Design the heat barrier under the chamber of a 250 °C oven. It lies on two cross members, 60 wide and centred 262 and 452 mm from the cabinet's rear face, and the chamber's lagged underside passes 25 mm above them when it is slid in from the rear; 5 mm of that must stay free. Boards at both sides leave 593.5 mm between them. Measured from the left-hand board and the cabinet's rear face, two steel skids, 40 wide and 18 high, lie on the same cross members, centred at 117.5 and 477.5, and run from the rear to a depth of 482. The chamber's feet slide inside them. The space runs from 4 to 617 mm deep. An upright insulating board of a few kilograms will stand on the rear edge. We build 600 ovens a year.

With 25 mm of height and 5 to keep free, 20 mm of board remain. The top then lies 2 mm above the skids, and the feet inside them are untouched. The upright board stands about 200 mm behind the rear cross member, so this one must be rigid; ceramic fibre board is, and it stands the heat. Under that load its rear may sink by 2 mm, until the upright board rests on the skids. The slab's front edge is 382 mm ahead of the edge it tips on, so it lifts by 2 × 382 / 200, or about 4 mm, and stays just short of the chamber's lagging.

The outline is 592 × 606, which leaves 0.75 mm at each side for laying it in without force.

Two slots 42 wide give the skids 1 mm on each side. They are 480 long and open to the rear, since the skids run out there; the front of the slab stays whole and holds the three tongues together. Ending at a depth of 488, the slots clear the skids' front ends by 6 mm. Their inner corners have a 10 mm radius, which a router cuts directly and which starts no crack. It passes the skids' corners by only 0.15 mm, so the board may rub there.

CAD program (build123d, mm):

```python
"""Floor insulation.

The origin is in the middle of the slab's underside, 296.75 from the left-hand board and 311 from the cabinet's rear face.
Seen from the rear, x runs to the right and y to the front; z is up.
"""

from build123d import *

CUT = Mode.SUBTRACT
SHEET = 1.5
AXIS_X = 339
PARTITION_X = 670
SKID_W = 40
SKID_L = 480
FOOT_SPAN = 360
LAGGING = 40
BAY_LAGGING = 35
THIN_LAGGING = 20
LAGGING_L = 606


def block(xs, ys, zs, mode=Mode.ADD):
    """A box; each size is a pair of limits, or one length about zero."""
    spans = [sorted(s) if isinstance(s, tuple) else (-s / 2, s / 2) for s in (xs, ys, zs)]
    with Locations(tuple((a + b) / 2 for a, b in spans)):
        Box(*(b - a for a, b in spans), mode=mode)


LINED_XS = (SHEET + LAGGING, PARTITION_X - BAY_LAGGING)  # the side slabs' inner faces
LINED_X, LINED_W = sum(LINED_XS) / 2, LINED_XS[1] - LINED_XS[0] - 1.5

with BuildPart() as slab:
    block(LINED_W, LAGGING_L, (0, THIN_LAGGING))
    with BuildSketch(), Locations((AXIS_X - LINED_X, -LAGGING_L / 2)), GridLocations(FOOT_SPAN, 0, 2, 1):  # slots for the skids
        RectangleRounded(SKID_W + 2, 2 * SKID_L, 10)
    extrude(amount=THIN_LAGGING, mode=CUT)

result = slab.part
```
